- Large gear that turns the ball-feeding wheel of a table tennis robot, at up to 21 rpm in both directions.
- Datum: the outer face of the shaft's bush, heights measured outward.
- Shaft 7.96 mm. A loose 3 × 18 mm cross pin lies through it, centred at 2.2 mm. A retaining clip's inner face is at 17 mm.
- Driving pinion: 32 teeth, module 1.25, 20 degrees, axis 92.5 mm away, teeth from 9 to 17 mm.
- Another gear at the same height leaves a radius of 82 mm free.
- The motor's plate, held by three screws, lies 21 mm up. On the pinion's side it reaches in to 68 mm from the gear's axis.
- Torque 2 N m, 4 N m at a jam.
- Indoors, dusty, no lubrication. The gear must come off for service.
- 1,500 a year.

The centre distance fixes the size: 2 × 92.5 / 1.25 − 32 = 116 teeth. I mould it in acetal, which runs dry. At a jam the tooth force is 4 / 0.0725 = 55 N, or about 12 MPa in an 8 mm wide tooth.

A solid disc would be thick and would sink in the mould. The gear is therefore a rim on a 3 mm web, with six 2 mm ribs and six 22 mm holes between them.

The hub runs down to 0.2 mm above the bush, so bush and clip locate the gear. Its bore is 7.9 mm and grips the shaft lightly. A slot in the hub's end, 18.6 by 3.1 mm, drops over the cross pin. Its closed ends keep the loose pin from sliding out. The motor's plate overlaps the gear's rim by 6 mm, so for service the plate comes off first, with motor and pinion; the gear then pulls off once the clip is removed. At 4 N m each half of the pin presses with about 300 N, some 20 MPa on the slot's wall.

The part in CadQuery (millimetres):

```python
"""Feed gear. The outer face of the shaft's bush is z = 20, and z points outward."""

import math
import cadquery as cq

DRAFT = 1.0
SLIGHT = 0.6  # draft on ribs, bosses and in bores
STIRRER_X = 115
SHAFT_D = 8
BUSH_FLANGE = 2
PIN_D = 3
GRIP = 0.1  # of an 8 mm shaft or pin in plastic
FEED_AT = (162, 89)
DUCT_HUB = (18, -14)  # the faces that take the bushes, right and left
GEAR_M = 1.25
PINION_TEETH = 32
FEED_TEETH = 116
GEAR_Z = 29
GEAR_TOP = 37
GEAR_WEB = 3
MOTOR_X = STIRRER_X + GEAR_M * PINION_TEETH
MOTOR_Y = FEED_AT[1] + math.sqrt((GEAR_M * (PINION_TEETH + FEED_TEETH) / 2) ** 2 - (FEED_AT[0] - MOTOR_X) ** 2)


def polar(r, angle):
    return (r * math.cos(math.radians(angle)), r * math.sin(math.radians(angle)))


def flank(module, teeth, r, backlash):
    """Half the angle of a 20 degree involute tooth at radius r."""
    involute = lambda a: math.tan(a) - a
    base = module * teeth / 2 * math.cos(math.radians(20))
    return math.degrees((math.pi / 2 - backlash / module) / teeth + involute(math.radians(20)) - involute(math.acos(min(base / r, 1))))


def spur(plane, module, teeth, phase=0.0, backlash=0.15):
    """The closed outline of a gear's teeth, drawn on the workplane."""
    pitch = module * teeth / 2
    radii = (pitch - 1.25 * module, pitch, pitch + module)
    for k in range(teeth):
        middle = phase + 360 * k / teeth
        rising, falling = ([polar(r, middle + way * flank(module, teeth, r, backlash)) for r in radii] for way in (-1, 1))
        plane = plane.lineTo(*rising[0]) if k else plane.moveTo(*rising[0])
        plane = (
            plane.threePointArc(rising[1], rising[2])
            .lineTo(*falling[2])
            .threePointArc(falling[1], falling[0])
        )
    return plane.close()


MESH = math.degrees(math.atan2(FEED_AT[1] - MOTOR_Y, FEED_AT[0] - MOTOR_X))
FEED_PHASE = MESH + 180 + ((MESH + 90) * PINION_TEETH + 180) / FEED_TEETH
FEED_GEAR_FOOT = DUCT_HUB[0] + BUSH_FLANGE + 0.2
WEB_Z = GEAR_TOP - GEAR_WEB

foot = cq.Workplane("XY", origin=(0, 0, FEED_GEAR_FOOT))
back = cq.Workplane("XY", origin=(0, 0, GEAR_Z))
web = cq.Workplane("XY", origin=(0, 0, WEB_Z))
top = cq.Workplane("XY", origin=(0, 0, GEAR_TOP))

# Teeth on a rim, a web on one side, and a hub that stands out to its end on the other
gear = spur(back, GEAR_M, FEED_TEETH, FEED_PHASE).extrude(GEAR_TOP - GEAR_Z)
gear = gear.cut(back.circle((GEAR_M * (FEED_TEETH - 2.5) - 4.4) / 2).extrude(WEB_Z - GEAR_Z, taper=2))
gear = gear.union(top.circle(14 / 2).extrude(FEED_GEAR_FOOT - GEAR_TOP, taper=SLIGHT))

# Ribs, each bar running through the hub from rim to rim
rib = web.rect(2 * 69.5, 2).extrude(GEAR_Z + 1 - WEB_Z, taper=DRAFT)
for angle in (0, 60, 120):
    gear = gear.union(rib.rotate((0, 0, 0), (0, 0, 1), angle))

gear = gear.union(
    web.placeSketch(cq.Sketch().rect(24, 8).vertices().fillet(2))
    .extrude(FEED_GEAR_FOOT - WEB_Z, taper=SLIGHT)
)
gear = gear.cut(web.polarArray(44, 30, 360, 6).circle(22 / 2).extrude(GEAR_WEB))
gear = gear.cut(foot.circle((SHAFT_D - GRIP) / 2).extrude(GEAR_TOP - FEED_GEAR_FOOT))
gear = gear.cut(foot.rect(2 * 9.3, PIN_D + 0.12).extrude(WEB_Z - FEED_GEAR_FOOT, taper=SLIGHT))  # drops over the shaft's loose cross pin, and shuts it in

result = gear
```
